Three neighbouring ports of a fuel cell stack, for air, coolant and hydrogen, need sealing against a flat customer manifold that lands on the port plate. Origin: centre of the air port, on the plate's face. Seen from the manifold, the first figure of a place runs to the left and the second up. Millimetres.
- Port centres and bores: air 0/0, 36; coolant 0/-52, 34; hydrogen -8/-93, 28.
- The plate's recess is 3 deep: merged circles of 59.2, 57.2 and 54.2 round the ports, and a 21.2 lobe at 21/-106 that marks hydrogen.
- A plastic liner in each port ends level with the recess floor. Its tip is 4.4 larger than the bore; the hole round it in the aluminium plate is 7.8 larger.
- No fluid may touch the aluminium.
- Up to 1.7 bar gauge and about 95 °C; deionised water-glycol, damp air, hydrogen.
- 1,000 a year.

Separate rings will not fit: the air and coolant recesses overlap at 52 mm pitch. So this is one piece, compression moulded in EPDM, which stands hot glycol and damp gas.

Round each bore it is 4 mm thick in the 3 mm recess, so the manifold squeezes it by 25%. That thick seat is only about 6 wide. Beyond it the seal thins to a 1.4 mm skirt, and the space behind the skirt takes the rubber that is pushed aside. Only between the coolant and hydrogen bores, which are 10.8 apart, do two seats run together without a skirt; there the rubber spreads along the seats and bulges a little into both bores. The outline stays 0.6 inside the recess for the same reason.

The weak place is the ring-shaped gap between liner and plate, 1.7 wide, where coolant could reach aluminium. A cuff on the back of each seat, 2.2 thick and 4 long, presses into it with 23% squeeze. Its tip is tapered so that it starts easily. The cuffs also hold the seal in the plate before the manifold arrives.

The lobe fills its place in the recess and marks the hydrogen port.

The model, in CadQuery:

```python
"""Triple port seal."""

import math

import cadquery as cq

PORTS = {
    "air in": (186, 139, 36, 58),
    "coolant in": (186, 87, 34, 56),
    "hydrogen out": (178, 46, 28, 53),
    "hydrogen in": (-167, 147, 28, 53),
    "coolant out": (-107, 111, 42, 68),
    "air out": (-177, 56, 35, 59),
}
FAR_PORTS = ("air in", "coolant in", "hydrogen out")
SEAL_LOBES = {"hydrogen in": (-203, 161), "hydrogen out": (207, 33)}  # the lobe marks the hydrogen seals
LOBE_D, RIM_BLEND = 20, 2
PORT_SEAL_T, PORT_RECESS = 4, 3  # the user's manifold lands on the plate, and squeezes the seals by 25%
SEAL_SKIRT_T = 1.4
SEAL_SEAT_W = 6
SEAL_FLANK = 0.8
SEAL_CUFF_WALL, SEAL_CUFF_DEPTH, SEAL_CUFF_LEAD = 2.2, 4, (0.6, 1.2)  # its cuff is squeezed by 23% between liner and plate
LINER_WALL = 3.5
LINER_PLAY = 0.4
LINER_TIP_WALL = 2.2


def row(count, pitch, middle=0):
    return [middle + (k - (count - 1) / 2) * pitch for k in range(count)]


def blend_ends(rim, following):
    """Where the blend between two rims leaves the first and lands on the second, on the right of the way."""
    (a, ra), (b, rb) = rim, following
    reach_a, reach_b = ra + RIM_BLEND, rb + RIM_BLEND
    span = (b - a).Length
    way = (b - a).normalized()
    along = (reach_a**2 - reach_b**2 + span**2) / (2 * span)
    aside = math.sqrt(reach_a**2 - along**2)
    middle = a + way * along + cq.Vector(way.y, -way.x) * aside
    return [a + (middle - a) * (ra / reach_a), b + (middle - b) * (rb / reach_b)]


def port_rims(names):
    """The outline of the face seals of these ports, drawn about the first of them."""
    y0, z0, *_ = PORTS[names[0]]
    rims = []
    for name in names:
        y, z, _, rim = PORTS[name]
        rims.append((cq.Vector(y - y0, z - z0), rim / 2))
        if name in SEAL_LOBES:
            u, v = SEAL_LOBES[name]
            rims.append((cq.Vector(u - y0, v - z0), LOBE_D / 2))

    # down one side of the row of rims and back up the other
    loop = rims + rims[-2:0:-1]
    points = []
    for rim, following in zip(loop, loop[1:] + loop[:1]):
        points += blend_ends(rim, following)

    (first, radius), (second, _) = rims[:2]
    far = first - (second - first).normalized() * radius
    outline = (
        cq.Workplane("XY")
        .workplane(offset=PORT_RECESS - PORT_SEAL_T)
        .moveTo(points[-1].x, points[-1].y)
        .threePointArc((far.x, far.y), (points[0].x, points[0].y))
    )
    for point in points[1:]:
        outline = outline.tangentArcPoint((point.x, point.y), relative=False)
    return outline.close()


def seal_seat(bore):
    """The back of a port seal: a seat that bears on the liner's end and on the floor of the recess, and a cuff that shuts the gap between them."""
    skirt, tip, (ease, lead) = PORT_RECESS - PORT_SEAL_T + SEAL_SKIRT_T, PORT_RECESS + SEAL_CUFF_DEPTH, SEAL_CUFF_LEAD
    inner, outer = row(2, SEAL_CUFF_WALL, (LINER_TIP_WALL + LINER_WALL + LINER_PLAY) / 2)
    cuff = [(outer, PORT_RECESS), (outer, tip - lead), (outer - ease, tip), (inner + ease, tip), (inner, tip - lead), (inner, PORT_RECESS)]
    profile = [(0, skirt), (SEAL_SEAT_W + SEAL_FLANK, skirt), (SEAL_SEAT_W, PORT_RECESS), *cuff, (SEAL_FLANK, PORT_RECESS)]
    return (
        cq.Workplane("XZ")
        .polyline([(bore / 2 + x, z) for x, z in profile])
        .close()
        .revolve(360, (0, 0, 0), (0, 1, 0))
    )


def seal_bores(names):
    """Place and bore of these ports, from the first of them."""
    y0, z0, *_ = PORTS[names[0]]
    return [((y - y0, z - z0), bore) for y, z, bore, _ in map(PORTS.get, names)]


def port_seal(*names):
    """A moulded face seal about the first of its ports; the plate's face is z = 0, and z runs into the plate. It covers the end of the liner, so that no fluid touches aluminium."""
    sketch = port_rims(names)
    for place, bore in seal_bores(names):
        sketch = sketch.moveTo(*place).circle(bore / 2)
    seal = sketch.extrude(SEAL_SKIRT_T)
    for place, bore in seal_bores(names):
        seal = seal.union(seal_seat(bore).translate((*place, 0)))
    return seal


result = port_seal(*FAR_PORTS)
```
